This plate closes the top of one end of a drone's body, over 50 mm square arm tubes and 50 mm high beams; another plate lies below them. From the aircraft's centre, with y outward, M4 bolts pass at (±98, 394), (±103, 363), (±214, 415) and (±219, 383) for the side arms, (±16, 384) and (±16, 440) for the end arm, (±145, 330) and (±60, 222) for beams, and (±188, 315) and (±75, 434) for cover posts. M5 leg bolts pass at (±145, 221) and (±145, 269). An electronics tray takes M3 at (±55, 239) and (±55, 351). A driver must reach M3 screws below at (±31, 392) and (±31, 418), and hands need a 200 x 90 mm opening centred on y = 295. Each side arm brings 160 N m at its inner bolts. It works in spray, close to 52 V leads. We need 300 a year.

The arm's moment becomes a pull in one deck and a push in the other. With the plates' middles 53 mm apart, 160 N m gives 3.0 kN, or 750 N on each of a side arm's four bolts. In 3 mm sheet that is 63 MPa of bearing under an M4 shank.

I take phenolic laminate, drilled and routed. It doesn't conduct, so a chafed lead can't short through it, and it doesn't rust. It is softer than carbon sheet, so the frame's stiffness needs a test.

The outline follows the bolts: two cheeks reach out over the side arms and a nose over the end arm. The window is 220 x 100 mm with 20 mm corners, which keep stress down where the plate is cut most. Its long edges stay 6 mm from the centres of the tray's screws. Four 6.6 mm holes let the driver through to the screws below.

The part in build123d (millimetres):

```python
"""Upper deck."""

import math
from collections import namedtuple
from build123d import *

PITCH = {2.5: 0.45, 3: 0.5, 4: 0.7, 5: 0.8, 6: 1.0, 8: 1.25}
CLEAR = {2.5: 2.9, 3: 3.4, 4: 4.5, 5: 5.5, 6: 6.6}
DOWN = (0, 0, -1)
Bore = namedtuple("Bore", "at along d depth kind", defaults=["drill"])
ROOT = 50
SHEET_T = 3  # all routed plates
SWEEP, SIDE_Y = 10, 361  # the side arms: their angle, and where their axes cross the centre line
SIDE_ROOT_START = 90
SHORT_ROOT_END = 232
END_ROOT_START, END_ROOT_END = 372, 452
ROOT_EDGE, ROOT_GAUGE = 12, 16  # screws in the top and bottom of a root tube: from its ends, from its axis
BEAM_X = 145
BEAM_BOLT_Y = 330
CROSS_Y = 222
CROSS_BOLT_X = 60
DECK_BACK, DECK_NOSE, CHEEK_END = 211, 446, SHORT_ROOT_END - 5
DECK_WINDOW_Y, DECK_WINDOW = 295, (220, 100)
COVER_PLAN = [(170, 204, 14), (170, 262, 60), (228, 354, 30), (112, 440, 30), (42, 453, 60)]  # x, y, corner radius
POST_SCREW = 13
LEG_Y = 245
SOCKET_BOLTS = 48
TRAY_SCREWS = (110, 112)
CAMERA_Y, CAMERA_SCREWS = 405, (62, 26)


def sin(a):
    return math.sin(math.radians(a))


def cos(a):
    return math.cos(math.radians(a))


def tan(a):
    return math.tan(math.radians(a))


def grid(w, h):
    return [(i * w / 2, j * h / 2) for i in (1, -1) for j in (1, -1)]


def both_sides(points):
    return [(s * x, y) for x, y in points for s in (1, -1)]


def rounded(corners, plane=Plane.XY):
    """A polygon through (x, y, corner radius)."""
    with BuildSketch() as sketch:
        Polygon(*[c[:2] for c in corners], align=None)
        for x, y, r in corners:
            if r:
                fillet(sketch.vertices().sort_by_distance((x, y, 0))[0], r)
    face = sketch.face()
    return plane * (face if face.normal_at().Z > 0 else -face)


def mirrored(half):
    return [*half, *[(-x, y, r) for x, y, r in half[::-1]]]


def half_section(outside, inside=None, plane=Plane.XZ):
    """What a turned piece is revolved from: its outside and its bore as (radius, position)."""
    inside = inside or [(0, outside[0][1]), (0, outside[-1][1])]
    with BuildSketch(plane) as sketch:
        Polygon(*outside, *inside[::-1], align=None)
    return sketch.sketch


def drill_depth(hole):
    return hole.depth + 3 * PITCH[hole.d] if hole.kind == "blind" else hole.depth


def cutters(holes):
    """The room that drills and taps take out."""
    out = []
    for hole in holes:
        r = hole.d / 2
        line = [(r, -0.5), (r, hole.depth)]
        if hole.kind == "blind":
            core = r - PITCH[hole.d] / 2
            line += [(core, hole.depth), (core, drill_depth(hole))]
        tip = line[-1][1] + (line[-1][0] / tan(59) if hole.kind == "blind" else 0)
        with BuildPart() as cutter:
            revolve(half_section(line, [(0, -0.5), (0, tip)]), Axis.Z)
        out.append(Plane(hole.at, z_dir=hole.along) * cutter.solid())
    return out


def plate_holes(points, d, thickness=SHEET_T, kind="drill"):
    return [Bore((x, y, thickness), DOWN, d, thickness, kind) for x, y in points]


def on_side_arm(s, across):
    return s * cos(SWEEP) - across * sin(SWEEP), SIDE_Y + s * sin(SWEEP) + across * cos(SWEEP)


def post_place(first, side):
    """The middle of a facet of the cover's rim, with x pointing out of it."""
    (x0, y0, _), (x1, y1, _) = COVER_PLAN[first:first + 2]
    return Pos(side * (x0 + x1) / 2, (y0 + y1) / 2) * Rot(0, 0, math.degrees(math.atan2(x0 - x1, side * (y1 - y0))))


POSTS = [post_place(first, side) for first in (1, 3) for side in (1, -1)]
POST_HOLES = [tuple((p * Pos(-POST_SCREW, 0)).position)[:2] for p in POSTS]
ROOT_BOLTS = both_sides([on_side_arm(SIDE_ROOT_START + ROOT_EDGE, s * ROOT_GAUGE) for s in (1, -1)] + [(ROOT_GAUGE, END_ROOT_START + ROOT_EDGE)])
CHEEK_HOLES = both_sides([on_side_arm(SHORT_ROOT_END - ROOT_EDGE, s * ROOT_GAUGE) for s in (1, -1)])
NOSE_HOLES = both_sides([(ROOT_GAUGE, END_ROOT_END - ROOT_EDGE)])
BEAM_BOLTS = both_sides([(BEAM_X, BEAM_BOLT_Y), (CROSS_BOLT_X, CROSS_Y)])
LEG_BOLTS = both_sides([(BEAM_X, LEG_Y + s * SOCKET_BOLTS / 2) for s in (1, -1)])
DECK_HOLES = plate_holes(ROOT_BOLTS + CHEEK_HOLES + NOSE_HOLES + BEAM_BOLTS + POST_HOLES, CLEAR[4]) + plate_holes(LEG_BOLTS, CLEAR[5])
TRAY_AT = [(x, DECK_WINDOW_Y + y) for x, y in grid(*TRAY_SCREWS)]
CAMERA_AT = [(x, CAMERA_Y + y) for x, y in grid(*CAMERA_SCREWS)]
UPPER_DECK_HOLES = DECK_HOLES + plate_holes(TRAY_AT, CLEAR[3]) + plate_holes(CAMERA_AT, CLEAR[6])  # the last let a driver reach the camera's screws
DECK_PLAN = [(163, DECK_BACK, 6), (163, 264, 50), (212, 341, 12), (*on_side_arm(186, -ROOT / 2), 3.5), (*on_side_arm(CHEEK_END, -ROOT / 2), 3),
             (*on_side_arm(CHEEK_END, ROOT / 2), 3), (*on_side_arm(144, ROOT / 2), 6), (109, 433, 23), (41, DECK_NOSE, 50)]

with BuildPart() as deck:
    extrude(rounded(mirrored(DECK_PLAN)), SHEET_T)
    with BuildSketch():
        with Locations((0, DECK_WINDOW_Y)):
            RectangleRounded(*DECK_WINDOW, 20)
    extrude(amount=SHEET_T, mode=Mode.SUBTRACT)
    add(cutters(UPPER_DECK_HOLES), mode=Mode.SUBTRACT)

result = deck.part
```
